The operator runs a lift-and-turn stand from this cabinet door, whose middle is 1.5 m above the floor. Datum: that middle.

The cabinet's front is 600 x 600 mm. Its seal, 6 mm thick, runs on a 582 mm square and is squeezed to 4 mm by a rim that stands 14.5 mm proud of the front. Two hinges sit on the right edge at ±200 mm, with 4.2 mm tapping screws 7 mm in front of the cabinet. Two locks with 12 mm sleeves go through 264 mm to the left, at ±158 mm.

To be fitted: four twin buttons (30 x 54 mm), three selectors (30 mm), a 40 mm emergency stop and a main switch with a 66 mm plate, all for 22.3 mm holes. Also a display of 165 x 100 mm with a 133.8 x 79.8 mm body and M3 screws at ±75 by ±42 mm. The main switch carries 400 V, so an M8 earth stud is welded to the inside of the sheet, 215 mm to the right and 255 mm down. The door is painted. Dusty hall, two a year.

Seal and rim fix the depth: 14.5 + 4 mm to the inside of the sheet, plus 1.52 mm of sheet, makes a tray 20 mm deep. Its four bent edges also stiffen a door that is pushed on all day. It is laser-cut from DC01, so the openings cost nothing extra, and bent with a 2 mm inner radius.

The display is left of the middle and 40 mm above it, near eye level. The four twin buttons stand to its right in a square, about 100 mm apart, so a gloved hand doesn't catch two of them at once. The selectors sit in a row below the display, 55 mm apart. Emergency stop and main switch have the lowest row to themselves, 250 mm apart, so neither is taken for the other.

The lock holes are 12.5 mm and lie inside the seal's line. The hinge holes in the right edge are 3.3 mm for the tapping screws.

The display's opening is 135 x 81 mm, 1.2 mm larger than its body. Paint of 0.08 mm on each edge and 0.1 mm of cutting tolerance can take 0.26 mm, so in an opening only 0.2 mm larger the display may jam. Its four screws place it, and its front still covers the opening's edge by 9.5 mm or more.

The model, in CadQuery:

```python
"""Control door."""

import cadquery as cq


def grid(xs, ys):
    return [(x, y) for x in xs for y in ys]


def pair(size):
    return -size, size


CLEAR = {3: 3.4, 4: 4.5, 5: 5.5, 6: 6.6, 8: 9, 10: 11, 12: 13.5, 16: 17.5, 20: 22, 24: 25}
CABINET = 600
SHEET_T = 1.52
SHEET_R = 2
DOOR_D = 20
HINGE_YS = pair(200)
HINGE_IN = 7
TAPPING_HOLE = 3.3
LOCK_SLEEVE = 12
BUTTON_HOLE = 22.3  # IEC 60947-5-1
DISPLAY_AT = (-135, 40)
DISPLAY_CUT = (135, 81)  # 1.2 over the display's body, for paint and cutting tolerance
DISPLAY_SCREWS = grid(pair(75), pair(42))
BUTTONS, SELECTORS = grid((85, 185), (7, -90)), grid((-180, -125, -70), [-89])
STOP_AT, ISOLATOR_AT, LOCKS = (-115, -196), (135, -196), grid([-264], pair(158))


def top(z, at=(0, 0)):
    return cq.Workplane("XY", origin=(*at, z))


def facing_x(x):
    return cq.Workplane("YZ", origin=(x, 0, 0))


def holes(face, points, d, depth):
    """Holes sunk into a face."""
    return face.pushPoints(points).circle(d / 2).extrude(-depth)


def hinge_screws(z):
    return [(y, z) for y in HINGE_YS]


def door(controls):
    """A tray whose rim stands on z = 0."""
    x, t = CABINET / 2, SHEET_T
    length = 2 * (x - SHEET_R - t)
    standing = (True, True, False)
    inside = (
        cq.Workplane("XY")
        .box(2 * (x - t), length, DOOR_D - t, centered=standing)
        .edges(">Z and |Y")
        .fillet(SHEET_R)
    )
    bent = (
        cq.Workplane("XY")
        .box(2 * x, length, DOOR_D, centered=standing)
        .edges(">Z and |Y")
        .fillet(SHEET_R + t)
        .cut(inside)
    )
    part = (
        bent.union(bent.rotate((0, 0, 0), (0, 0, 1), 90))
        .cut(holes(top(DOOR_D), LOCKS, LOCK_SLEEVE + 0.5, t))
        .cut(holes(facing_x(x), hinge_screws(HINGE_IN), TAPPING_HOLE, t))
    )
    if controls:
        display = top(0, DISPLAY_AT).rect(*DISPLAY_CUT).extrude(DOOR_D).edges("|Z").fillet(1)
        part = (
            part.cut(holes(top(DOOR_D), [*BUTTONS, *SELECTORS, STOP_AT, ISOLATOR_AT], BUTTON_HOLE, t))
            .cut(holes(top(DOOR_D, DISPLAY_AT), DISPLAY_SCREWS, CLEAR[3], t))
            .cut(display)
        )
    return part


def make_control_door():
    return door(True)


result = make_control_door()
```
